- Fills the joint between five power devices and their heat sink. At most 8 K may be lost across it at any device.
- Datum: underside of the sink, middle of the row; y along the row, z up.
- Devices, each held by one M3 screw at z 16: a bridge 22 wide at y -22, z 1 to 19.3, 15 W; four packages 10.2 wide at y -5, 6, 17 and 28, z 3.4 to 19.3, of which the hottest gives 8 W.
- The packages are already insulated.
- The sink's flat face begins at z 2.9; a fin stands out over the devices from z 20.3.
- Assembled by hand before soldering; 200,000 a year.

Since the packages insulate themselves, the pad only has to fill air gaps and can be thin: 0.3 of ceramic-filled silicone, 3 W/mK.

The worst device is the 8 W package. Its contact area is about 153 mm², so the loss is 8 x 0.0003 / (3 x 0.000153) = 5.2 K. The bridge gives more heat but meets the sink's face over about 350 mm², and loses 4.3 K.

One sheet serves all five devices, so there is one piece to place and its holes line it up with the screws. It is 67 x 19.5, which covers the row and ends at z 20, just below the fin. The five holes are 3.4 across. A steel-rule die cuts outline and holes in one stroke.

CAD program (CadQuery, mm):

```python
"""Thermal pad, drawn flat: x runs along the row from its middle (y in the brief), y runs up from the sink's underside (z in the brief),
and z is the thickness, from the sink's face towards the devices. SINK_Y is the middle of the row on the scale of DEVICE_YS."""

import cadquery as cq

M3_CLEAR = 3.4
SINK_Y = 92
SINK_L = 67
PAD_T = 0.3
PAD_EDGES = (0.5, 20)
DEVICE_HOLE_Z = 16
DEVICE_YS = {"D1": 70, "Q1": 87, "D2": 98, "Q2": 109, "Q3": 120}

pad = (
    cq.Workplane("XY")
    .center(0, sum(PAD_EDGES) / 2)
    .rect(SINK_L, PAD_EDGES[1] - PAD_EDGES[0])
    .extrude(PAD_T)
    .edges("|Z")
    .fillet(1)
)
holes = (
    cq.Workplane("XY")
    .pushPoints([(y - SINK_Y, DEVICE_HOLE_Z) for y in DEVICE_YS.values()])
    .circle(M3_CLEAR / 2)
    .extrude(PAD_T)
)

result = pad.cut(holes)
```
